The hollow lower arm of a brick-stacking robot has a hand hole in its back, 90 mm wide and 150 high with 30 mm corners, through which a fitter reaches the cable clip inside. Design what closes it. Around the hole the casting has a raised flat of 138 x 198 mm with 14 mm corners, and in it four M6 threads at the corners of a 114 x 174 mm rectangle, all centred on the hole.

It carries no load beyond a knock or a hand leaning on it, but it lives in wet clay dust and comes off at service. Yearly need: 400.

A flat plate is enough, because the casting already offers a flat seat all round. I make it 136 x 196 mm with 13 mm corners: 1 mm inside the edge of the raised flat, so nothing sticks out to catch, and 23 mm of overlap on each side of the hole.

Sheet steel DC01, 2 mm thick, stands a leaning hand across a 90 mm opening and stays flat under its screws. Four 6.6 mm holes match the M6 threads and leave 0.6 mm for the difference between drilled casting and cut sheet.

At 400 a year a press tool isn't worth having. The laser cuts outline and holes in one go, with no bends to follow. Paint keeps the wet clay from rusting it.

The model, in CadQuery:

```python
"""Arm cover."""

import cadquery as cq

CLEARANCE = {3: 3.4, 4: 4.5, 5: 5.5, 6: 6.6, 8: 9, 10: 11, 12: 13.5, 16: 17.5, 20: 22}
ARM_WINDOW = (90, 150)
COVER_SHEET = 2
COVER_RIM = 24

result = (
    cq.Workplane("XY")
    .rect(ARM_WINDOW[0] + 2 * COVER_RIM - 2, ARM_WINDOW[1] + 2 * COVER_RIM - 2)
    .extrude(COVER_SHEET)
    .edges("|Z")
    .fillet(13)
    .faces(">Z")
    .workplane(origin=(0, 0, COVER_SHEET))
    .rarray(ARM_WINDOW[0] + COVER_RIM, ARM_WINDOW[1] + COVER_RIM, 2, 2)
    .hole(CLEARANCE[6])
)
```
